- Front end of a 16 mm bore air cylinder. It carries the unit on a machine plate, guides the rod and lets air in.
- Datum: middle of the front face, z rearward along the rod.
- Plate: flat, 10 mm below the axis. Two M4 ISO 4762 screws at z 8.5, 16 mm apart, from above, heads sunk.
- M5 fitting, 4 mm stud, on top at z 16.
- Barrel: 16 mm bore, butts at z 20.5. Its end is rolled 0.5 mm inward over 1 mm, then ramps out over 0.7 mm. O-ring 14 × 1 seals it.
- Rod 4.97 mm; press-in bush 5 × 9 × 8; U-cup 5 × 8 × 2.3, 8.3 over its lips.
- Stop ring: 12.2 mm, with a 13.2 × 0.8 bead at its back, 2.6 high; its front stands at z 27.5, 1 mm proud of this part.
- Loads: 590 N end stop; 12 bar proof.
- Room: 30 mm wide, 25 mm high.
- Indoors, wiped down; 20,000 a year.

The plate wants a flat block and most of the rest is round about the rod. I saw extruded 6061-T6 bar, 25.5 × 20 mm, and turn the spigot and bore in one chucking so that they share an axis. Holes and port follow on the mill.

The bore only narrows toward the front: 9.3 mm gallery, 9 mm bush seat, 8 mm seal recess, then a 1.5 mm front wall that backs the seal. The U-cup therefore passes straight in, and the bush closes its recess.

The port breaks into the gallery through 5.35 mm of wall, enough for 5 mm of full thread.

Counterbores 8 mm wide and 5 mm deep sink the screw heads. They leave 0.75 mm to the sides, or 0.45 mm at the chamfered rims, which sets the width. The screw holes pass the bush seat with 1.25 mm of metal, the thinnest place beside the press fit.

An 8 mm end mill leaves each counterbore's floor flat at 5 mm deep. A drill's cone would slope by 20°, so a screw's flat head would bear on its edge alone, dig into the aluminium and lose clamp.

The 6 mm spigot has a 15 mm groove for the rolled barrel and an undercut recess that holds the stop ring.

CAD program (CadQuery, mm):

```python
"""Rod cover. Origin: middle of the front face."""

from math import hypot
import cadquery as cq

BORE = 16
LEAD_IN = 0.3  # chamfer on mouths and ends
BLOCK_W, BLOCK_H, BLOCK_L = 25.5, 20, 20.5
BLOCK_EDGE_R = 0.3
BLOCK_CORNER = 0.5  # turned chamfer that clips the eight corners
BOLT_PITCH, BOLT_Z = 16, 8.5
BOLT_D = 4.5  # ISO 273 medium, M4
CBORE_D, CBORE_DEPTH = 8, 5  # for an ISO 4762 M4 head; end-milled, so that the floor is flat
NOSE_D, NOSE_BREAK = 5.3, 0.15
NOSE_WALL = 1.5  # backs the rod seal's heel
GALLERY_D = 9.3  # air passage round the rod; seal and bush pass it without touching
GLAND_D, GLAND_W = 8, 2.7  # the rod seal's recess, open until the bush closes it
GLAND_MOUTH_D = 8.3  # as wide as the seal's free lip
SEAT_LEAD = 0.5  # length of the bush seat's lead-in
PORT_D, PORT_PITCH, PORT_CORE_D = 5, 0.8, 4.2
PORT_THREAD_L = 5  # full thread, for a fitting's stud of 4
PORT_TAP_L = PORT_THREAD_L + 3 * PORT_PITCH  # with the tap's lead
PORT_MOUTH_D = 5.5
FRONT_PORT_Z = 16
SPIGOT_D, SPIGOT_L = BORE - 0.05, 6
SPIGOT_LEAD = 0.6
CRIMP_FLAT, CRIMP_RAMP = 1, 0.7
CRIMP_DEPTH = 0.5
ORING_GROOVE_D, ORING_GROOVE_W, ORING_GROOVE_Z = 14.5, 1.4, 2.4  # 24% squeeze
BUMPER_D = 12.2
BUMPER_H = 2.6
BEAD_D, BEAD_H = 13.2, 0.8  # snaps into the seat's undercut
SEAT_PLAY = 0.2  # room for the moulding's tolerance
BUMPER_PROUD = 1
BUSH_D = 9
BUSH_L = 8
BLOCK_DIAGONAL = hypot(BLOCK_W - 2 * BLOCK_EDGE_R, BLOCK_H - 2 * BLOCK_EDGE_R) + 2 * BLOCK_EDGE_R
CRIMP_D = BORE - 2 * CRIMP_DEPTH
SEAT_DEPTH = BUMPER_H - BUMPER_PROUD
SEAT_D, UNDERCUT_D, UNDERCUT_W = BUMPER_D + SEAT_PLAY, BEAD_D + SEAT_PLAY, BEAD_H + SEAT_PLAY
BUSH_Z = NOSE_WALL + GLAND_W
GALLERY_Z = BUSH_Z + BUSH_L + SEAT_LEAD


def half_section(points, plane="XZ"):
    """A closed profile to revolve about the plane's y axis (z by default), from (diameter, z) corners."""
    return cq.Workplane(plane).polyline([(d / 2, z) for d, z in points]).close()


def ring_section(inner_d, outer_d, z, width):
    return half_section([(inner_d, z), (outer_d, z), (outer_d, z + width), (inner_d, z + width)])


def spigot_section(shoulder):
    """The spigot, with the groove that the barrel is rolled into."""
    corners = [(0, 0), (CRIMP_D, 0), (CRIMP_D, CRIMP_FLAT), (SPIGOT_D, CRIMP_FLAT + CRIMP_RAMP),
               (SPIGOT_D, SPIGOT_L - SPIGOT_LEAD), (SPIGOT_D - 2 * LEAD_IN, SPIGOT_L), (0, SPIGOT_L)]
    return half_section([(d, shoulder + z) for d, z in corners])


def bumper_seat_section(face):
    """The undercut recess in a spigot's face."""
    floor = face - SEAT_DEPTH
    return half_section([(0, floor), (UNDERCUT_D, floor), (UNDERCUT_D, floor + UNDERCUT_W), (SEAT_D, floor + UNDERCUT_W),
                         (SEAT_D, face - LEAD_IN), (SEAT_D + 2 * LEAD_IN, face), (0, face)])


def port_section(height, z, depth):
    """A port in the face y = height, with its core hole down to depth."""
    corners = [(0, 0), (PORT_MOUTH_D, 0), (PORT_D, (PORT_MOUTH_D - PORT_D) / 2), (PORT_D, PORT_TAP_L),
               (PORT_CORE_D, PORT_TAP_L), (PORT_CORE_D, depth), (0, depth)]
    return half_section(corners, cq.Plane(origin=(0, height, z), xDir=(1, 0, 0), normal=(0, 0, -1)))


def stepped_bore():
    """(diameter, z) corners of the rod cover's bore, which only narrows toward the front: air gallery, bush seat, seal recess."""
    floor = BLOCK_L + SPIGOT_L - SEAT_DEPTH
    return [(GALLERY_D + 2 * LEAD_IN, floor), (GALLERY_D, floor - LEAD_IN), (GALLERY_D, GALLERY_Z),
            (BUSH_D, GALLERY_Z - SEAT_LEAD), (BUSH_D, BUSH_Z),
            (GLAND_MOUTH_D, BUSH_Z), (GLAND_D, BUSH_Z - LEAD_IN), (GLAND_D, NOSE_WALL)]


face = BLOCK_L + SPIGOT_L
cover = (
    cq.Workplane("XY")
    .box(BLOCK_W, BLOCK_H, BLOCK_L, centered=(True, True, False))
    .edges("|Z").fillet(BLOCK_EDGE_R)
)
inner, outer = BLOCK_DIAGONAL - 2 * BLOCK_CORNER, BLOCK_DIAGONAL + 2 * BLOCK_CORNER
for z, inward in ((0, 1), (BLOCK_L, -1)):
    cover = cover.cut(half_section([(inner, z), (outer, z), (outer, z + inward * 2 * BLOCK_CORNER)]).revolve())
cover = (
    cover
    .union(spigot_section(BLOCK_L).revolve())
    .cut(ring_section(ORING_GROOVE_D, BORE, BLOCK_L + ORING_GROOVE_Z, ORING_GROOVE_W).revolve())
    .cut(bumper_seat_section(face).revolve())
)
# Stepped bore and rod hole
cover = cover.cut(
    half_section([(0, face), *stepped_bore(), (NOSE_D, NOSE_WALL), (NOSE_D, NOSE_BREAK), (NOSE_D + 2 * NOSE_BREAK, 0), (0, 0)])
    .revolve()
)
cover = cover.cut(port_section(BLOCK_H / 2, FRONT_PORT_Z, BLOCK_H / 2).revolve())
# Bolt holes, chamfered on both faces
cover = (
    cover
    .copyWorkplane(cq.Workplane("ZX", origin=(0, BLOCK_H / 2, BOLT_Z)))
    .rarray(1, BOLT_PITCH, 1, 2)
    .cboreHole(BOLT_D, CBORE_D, CBORE_DEPTH)
    .faces("<Y or >Y").edges("%CIRCLE")
    .filter(lambda e: abs(e.Center().x) > BOLT_PITCH / 4)  # leaves out the port's mouth
    .chamfer(LEAD_IN)
)

result = cover
```
